In a robot vacuum's dock, dirty air rises through a pipe and must turn sideways into a disposable bag. This part makes the turn and holds the bag's card. Datum: the point where the two air paths cross; x toward the bag, z up.
- Pipe: vertical, 38 mm outside, 34 inside, top end at z −19.
- Card: 72 mm wide, 2.2 thick, its near face at x 26, with a 34 mm hole on the x axis. It slides in from above. Its crossbar, 78 wide, has its underside at z 30 and must rest on this part.
- A foam ring, 44 outside and 32 inside, seals the 2 mm between card and this part.
- Room: chamber wall 24 mm behind the pipe's axis, bag from x 31.5, lid at z 48.

With a clogged bag, the inside is 25,000 Pa above the outside, which pushes the card off with 38 N. Dusty air, 60,000 a year.

An elbow with rails is one injection moulding in ABS, which also bonds well to a plastic pipe. The mould parts on the outlet's axis, and a slide between the rails cores the 30 mm outlet.

The pipe goes 12 mm into a socket that tapers slightly, and is glued. Above its end the bore is 35 mm, a little wider than the pipe's 34, so no ledge faces the rising dirt.

The face toward the card is at x 24, which leaves the seal its 2 mm. Rails on both sides form a channel 4.2 mm wide, for card and seal gap together. Their lips reach 3.8 mm over the card's edges and take the 38 N. The card has 0.2 mm of play to each side, and the rails end at z 30, where the crossbar sets the bag's height. Walls run from 1.7 mm round the pipe to nearly 4 at the bend; the pressure stresses the thinnest by only 0.025 × 19 / 1.7 = 0.3 MPa.

CAD program (CadQuery, mm):

```python
"""Bag inlet. An elbow on the riser with rails for the bag's card; its origin is where the two bores cross."""

import math

import cadquery as cq

DEEP_DRAFT = 0.5  # on tall walls
RISER, RISER_D, RISER_TOP = (-69, 17), 38, 312
COLLAR_HOLE_Z = 331
CARD_W = 72
CARD_GAP = 2
RAIL_H = 30  # each way from the bore's axis


def turned(*corners):
    """A profile of (r, z) corners, revolved about z. The seam lies toward +y."""
    return cq.Workplane("YZ").polyline(corners).close().revolve(360, (0, 0, 0), (0, 1, 0))


def widening(x0, x1, half_width):
    """A cutter for the rails, x0 to x1 at z = 0 and wider toward both ends."""
    grow = RAIL_H * math.tan(math.radians(DEEP_DRAFT))
    return (
        cq.Workplane("XY", origin=((x0 + x1) / 2, 0, -RAIL_H))
        .rect(x1 - x0 + 2 * grow, 2 * (half_width + grow))
        .extrude(RAIL_H, taper=DEEP_DRAFT)
        .mirror("XY", union=True)
    )


CARD_X = RISER[0] + 24  # face toward the card, in the dock's coordinates, as RISER is

face, seat, half = CARD_X - RISER[0], RISER_TOP - COLLAR_HOLE_Z, CARD_W / 2 + 0.2
lip = face + CARD_GAP + 2.2

# card plate and rails, drafted away from z = 0
back, front = face - 2.2, lip + 2.2
rails = (
    cq.Workplane("XY", origin=((back + front) / 2, 0, 0))
    .rect(front - back, 2 * (half + 2.2))
    .extrude(RAIL_H, taper=DEEP_DRAFT)
    .mirror("XY", union=True)
    .cut(widening(face, lip, half))
    .cut(widening(lip - 1, front + 2, half - 4))
)

# elbow
body = turned(
    (0, 20),
    (RISER_D / 2, 20),
    (RISER_D / 2 + 2.2, 0),
    (RISER_D / 2 + 1.8, seat - 12),
    (0, seat - 12),
).faces(">Z").edges().fillet(2)
body = body.union(cq.Workplane("YZ").circle(34 / 2).extrude(face - 1)).union(rails)

# riser socket and bore
body = body.cut(
    turned(
        (0, 18),
        (RISER_D / 2 - 2, 18),
        (RISER_D / 2 - 1.5, seat),
        (RISER_D / 2 + 0.02, seat),
        (RISER_D / 2 + 0.14, seat - 12),
        (0, seat - 12),
    )
)

# inlet bore, narrowing inward from the card
inlet = cq.Solid.makeCone(
    30 / 2,
    30 / 2 - face * math.tan(math.radians(DEEP_DRAFT)),
    face,
    cq.Vector(face, 0, 0),
    cq.Vector(-1, 0, 0),
)
result = body.cut(cq.Workplane(obj=inlet))
```
